Wafers are rinsed in a welded plastic tank that fills with deionised water and is dumped within seconds. This part is the tank's side wall. There are two tanks in a bench and two such walls in each, so 48 a year.

Heights are from the tank floor's upper face, on which the wall stands. The front and rear plates are 330 apart and close its ends. They have overflow slots from 370 to 388 high, so the water normally stands at 370. The deck above has its underside at 415.

Inside, a spray pipe runs along the wall with only 1 mm between them. Outside, the next tank or plate begins 15 mm from this wall's inner face.

Carriers bring in traces of dilute hydrofluoric acid. The water must stay pure enough for its resistivity to be measured.

There is little room for ribs on either face, with a spray pipe 1 mm away inside and the next tank close outside. The wall therefore has to be stiff enough as a flat plate.

I use HDPE, 10 mm thick. It keeps the rinse water clean, is not attacked by traces of hydrofluoric acid, and welds well. It leaves 5 mm to the neighbour outside.

At the foot, 370 mm of water presses with 0.0036 MPa. Taken as a strip over 330 mm, held only at its ends, that gives (0.0036 x 330² / 8) / (10² / 6) = 3 MPa. The weld to the floor lowers it further.

That is strength, not stiffness. Under load for years, HDPE has a modulus of only about 200 MPa. The water pushes the front and rear plates out too, so the corners hold the strip's ends square. Halfway up the water, at 0.0018 MPa, it then bulges 0.0018 x 330⁴ / (32 x 200 x 10³) = 3.3 mm, and less with the floor's hold, which this leaves out. That is within the 5 mm outside. Two full tanks side by side could at worst touch and prop each other, which does no harm.

The plate is 330 long, to fit between front and rear, and 410 high. That is 22 above the top of the overflow slots, so water leaves by these and not over the side, and 5 below the deck.

With no holes or steps it is a plain rectangle, cut to size on the panel saw.

CAD program (CadQuery, mm):

```python
"""Rinser side, drawn lying flat: y is the height above the tank floor, z the thickness."""

import cadquery as cq

WALL = 10
TANK_X = 165
RINSER_H = 410

length = 2 * TANK_X
width = RINSER_H
thickness = WALL

result = cq.Workplane("XY").box(length, width, thickness, centered=False)
```
